- Carries one wheel of a 10 t skate between two plates and can be drawn out sideways to change the wheel.
- Datum: the inner plate's inner face; distances run outwards.
- Inner plate: 0 to 12 mm, bore 30 H7. Outer plate: 132 to 142 mm, bore 42 H7.
- Nut against the inner plate: M20 x 1.5 from -24 to -9 mm, then a 24 mm plain bore.
- Clamped between inner plate and axle: spacers and two bearings of 35 mm bore, from 12 to 120 mm.
- A shaft seal for 42 mm runs at 121 to 128 mm.
- Wheel load: 24.5 kN at 84 mm, up to about 37 kN on rough floors, and 49 kN at peak pull with the load 30 mm off centre, when nearly all of it stands on two wheels; side thrust 19.6 kN.
- On half of them a pinion presses on the nut with 16 kN, 15 mm inside the inner plate.
- Damp, chips. 1,200 a year.

The axle should be a beam first and a bolt second. Its plain seats carry the wheel, and the thread only clamps. It grows from seat to seat, 24, 30, 35 and 42 mm, each 0.03 mm under its bore, so it slides in from outside.

Taken as a point load, the wheel bends it at peak pull with 49 kN x 78 x 53 / 131 = 1,550 N m, or 370 MPa in the 35 mm shank. The pinion gives 16 x 15 = 240 N m at the inner plate, 177 MPa in the 24 mm seat. Both suit hardened and tempered 42CrMo4.

At 200 N m the thread clamps with about 45 kN, 2.3 times the side thrust, and stresses the 17.7 mm relief to 183 MPa. The step to 42 mm presses on the outer bearing; the other steps stay clear of plate and nut. A 27 mm hexagon, 8 mm high, is left outside for the spanner. The axle is turned, and its four seats are ground in one clamping.

The model, in OpenSCAD:

```openscad
/* Axle. A fitted bolt: plain seats in web and side plate carry the wheel, and the thread only clamps.

At 200 N m it draws cones, spacers and web together with 45 kN. Its head slides in the side plate.
z runs outwards from the threaded end, which lies 23.5 mm inside the datum, the inner face of the web (the inner plate). */

$fn = 96;

PLATE = 10;
HALF_W = 285;
SIDE_X = HALF_W - PLATE;
WEB_X = 143;
WEB_T = 12;  // the wheels' side thrust bends it to 230 MPa at the axles, at a friction of 0.8
WHEEL_W = 90;
WHEEL_GAP = 3;
WHEEL_X = SIDE_X - WHEEL_GAP - WHEEL_W;
AXLE_D = 35;
AXLE_HEAD_D = 42;
AXLE_HEX = 27;
HEX_H = 8;
SHAFT_PLAY = 0.03;
AXLE_THREAD = 20;
AXLE_THREAD_L = 13;
AXLE_RELIEF_D = 17.7;
AXLE_RELIEF_W = 3;
// plain seats in the nut and in the web; its steps stay clear of both
AXLE_PILOT_D = 24;
AXLE_SEAT_D = 30;
AXLE_SET_BACK = 0.5;
NUT_L = 24;
NUT_X = WEB_X - NUT_L;
AXLE_X = NUT_X + AXLE_SET_BACK;
AXLE_L = HALF_W - AXLE_X;
BEARING_W = 18;
SHOULDER_Z = 23;
SHOULDER_L = 40;
AXLE_SHANK = WHEEL_X + SHOULDER_Z + SHOULDER_L + BEARING_W - AXLE_X;
eps = 0.01;

// A round boss from z0 to z1, with a chamfer at z0.
module rod(d, z0, z1, lead = 0) {
    rotate_extrude()
        polygon(concat(
            [[0, z0], [d / 2 - lead, z0]],
            lead > 0 ? [[d / 2, z0 + lead]] : [],
            [[d / 2, z1], [0, z1]]
        ));
}

module hexagon(flats) {
    rotate(30) circle(r = flats / 2 / cos(30), $fn = 6);
}

// diameter, start, lead
AXLE_STEPS = [
    [AXLE_PILOT_D - SHAFT_PLAY, AXLE_THREAD_L + AXLE_RELIEF_W, 0.5],
    [AXLE_SEAT_D - SHAFT_PLAY, NUT_L, 0.5],
    [AXLE_D - SHAFT_PLAY, NUT_L + WEB_T + AXLE_SET_BACK, 1],
    [AXLE_HEAD_D - SHAFT_PLAY, AXLE_SHANK, 0.7]
];

union() {
    rod(AXLE_RELIEF_D, 0, AXLE_L);
    rod(AXLE_THREAD, 0, AXLE_THREAD_L, 1);
    for (s = AXLE_STEPS)
        rod(s[0], s[1], AXLE_L, s[2]);
    translate([0, 0, AXLE_L - eps])
        linear_extrude(HEX_H + eps) hexagon(AXLE_HEX);
}
```
